A lever outside a coolant ball valve turns the ball inside through this piece. Heights are from the ball's centre. The ball is 48 mm across and has a slot, 5.2 mm wide, with its floor at 20.2 mm. The housing has a 14.4 mm recess up to 26.8 mm and a 10 mm bore from there to 34 mm, with a lead-in at its inner end. A PTFE washer, 14 x 10 x 1 mm, lies at the top of the recess. The lever is 4 mm thick, with its underside at 34.4 mm. Its hole is 10.2 mm round with flats 7.25 mm apart, parallel to the ball's slot, and an M4 screw with a 12 mm washer holds it down. The hand can apply 8.8 N·m. Pressure is 20.7 bar at worst and must never push the piece out, even with the lever off. 4,000 a year.

For safety the spindle goes in from inside the housing. Its 13.5 mm collar can't follow the shaft through the 10 mm bore, and the PTFE washer takes the thrust, about 160 N at 20.7 bar.

The collar's inner end is milled to a 5 mm tongue, 3.8 mm long, for the ball's slot. Above it a 9.94 mm shaft turns in the bore, with a groove at 30 mm that squeezes a 1.5 mm O-ring by 20%. The top has flats 7 mm apart, and the lever rests on the shoulders below them. The shaft ends 0.4 mm under the lever's top, so the screw clamps the lever and not the spindle.

The weakest round section is the groove, 7.6 mm across, where the M4 tapping hole reaches in. 8.8 N·m gives about 106 MPa of shear there. Annealed 316 yields at roughly 118, so the margin is small and worth a test. The piece is turned from bar and the flats are milled.

The part in CadQuery (millimetres):

```python
"""Spindle."""

import cadquery as cq

RING_GROOVE_W = 2
BLOCK_PAD = 34
BALL_SLOT_FLOOR = 20.2
SPINDLE_D, SPINDLE_GROOVE, SPINDLE_RING, TONGUE, TONGUE_L, SPINDLE_FLATS = 10, 7.6, 30, 5, 3.8, 7
THRUST_COLLAR = 13.5
THRUST_Z = 25.8
LEVER_T = 4
LEVER_SEAT = BLOCK_PAD + 0.4
SPINDLE_FOOT, SPINDLE_TOP = BALL_SLOT_FLOOR + 0.3, LEVER_SEAT + LEVER_T - 0.4
LEVER_SCREW = 4
LEVER_TAP = 6.5
LEVER_DRILL = 8.5

SHAFT_D = SPINDLE_D - 0.06

spindle = (
    cq.Workplane("XZ")
    .polyline([
        (0, SPINDLE_FOOT),
        (THRUST_COLLAR / 2 - 0.3, SPINDLE_FOOT),
        (THRUST_COLLAR / 2, SPINDLE_FOOT + 0.3),
        (THRUST_COLLAR / 2, THRUST_Z),
        (SHAFT_D / 2, THRUST_Z),
        (SHAFT_D / 2, SPINDLE_RING - RING_GROOVE_W / 2),
        (SPINDLE_GROOVE / 2, SPINDLE_RING - RING_GROOVE_W / 2),
        (SPINDLE_GROOVE / 2, SPINDLE_RING + RING_GROOVE_W / 2),
        (SHAFT_D / 2, SPINDLE_RING + RING_GROOVE_W / 2),
        (SHAFT_D / 2, SPINDLE_TOP - 0.3),
        (SHAFT_D / 2 - 0.3, SPINDLE_TOP),
        (0, SPINDLE_TOP),
    ])
    .close()
    .revolve(360, (0, 0, 0), (0, 1, 0))
)

spindle = (
    spindle
    .copyWorkplane(cq.Workplane("XY", origin=(0, 0, SPINDLE_TOP)))
    .hole(LEVER_SCREW - 0.7, LEVER_DRILL)
    .copyWorkplane(cq.Workplane("XY", origin=(0, 0, SPINDLE_TOP)))
    .hole(LEVER_SCREW, LEVER_TAP)
)

for flats, z, length in (TONGUE, SPINDLE_FOOT, TONGUE_L), (SPINDLE_FLATS, LEVER_SEAT, LEVER_T):
    spindle = spindle.cut(
        cq.Workplane("XY", origin=(0, 0, z))
        .rarray(1, flats + SPINDLE_D, 1, 2)
        .rect(THRUST_COLLAR + 1, SPINDLE_D)
        .extrude(length)
    )

result = spindle
```
